A lift screw inside a camera mast is held only at its lower end, and 479 mm of it stand free. Something on its top must keep it from whipping, and also end the mast's travel.

The datum is the screw's top face: 16 mm across, with an M6 thread in it. An 18 mm washer is available for the top side. Round the screw slides an aluminium tube of 40 mm bore, which doesn't turn, while the screw makes 300 rpm.

At full lift a plastic piston, 39.8 mm outside with an 18 mm bore, comes up against the part's underside at the datum. The motor can then push with 600 N. There is no lubrication up there. One per robot, 60 a year.

It rubs dry against aluminium and takes a blow from below, which suits acetal. The shape is a plain disc turned from bar.

At 39.2 mm, and centred on the lift screw, it leaves 0.4 mm all round in the tube: the screw's end can't wander further, yet the disc doesn't drag while the screw runs true. If it does touch, it rubs at 0.6 m/s.

The thickness comes from the end stop. The piston lifts the disc's outer part while the washer holds its middle. Taking 600 N at 14.5 mm radius and the washer's edge at 9, the bending is 600 × 5.5 = 3,300 N mm on a section of 56.5 × 8² / 6 = 603 mm³, or 5.5 MPa. Acetal bears several times that, so 8 mm is ample.

A 6.6 mm hole passes the M6 screw. Its play lets the disc sit 0.3 mm off centre, which would leave only 0.1 mm to the tube on one side and let the lift screw's end wander 0.7 mm the other way. So the disc is centred before the M6 screw is tightened: its edge must stand out 11.6 mm all round from the lift screw's 16 mm end. The outer edges have 1 mm chamfers, so the tube slides over them when the mast is put together.

The part in CadQuery (millimetres):

```python
"""Screw steady."""

import cadquery as cq

CLEAR = {3: 3.4, 4: 4.5, 5: 5.5, 6: 6.6}  # ISO 273

steady = (
    cq.Workplane("XY")
    .circle(39.2 / 2)
    .extrude(8)
    .faces("|Z")
    .edges()
    .chamfer(1)
    .faces(">Z")
    .workplane()
    .hole(CLEAR[6])
)

result = steady
```
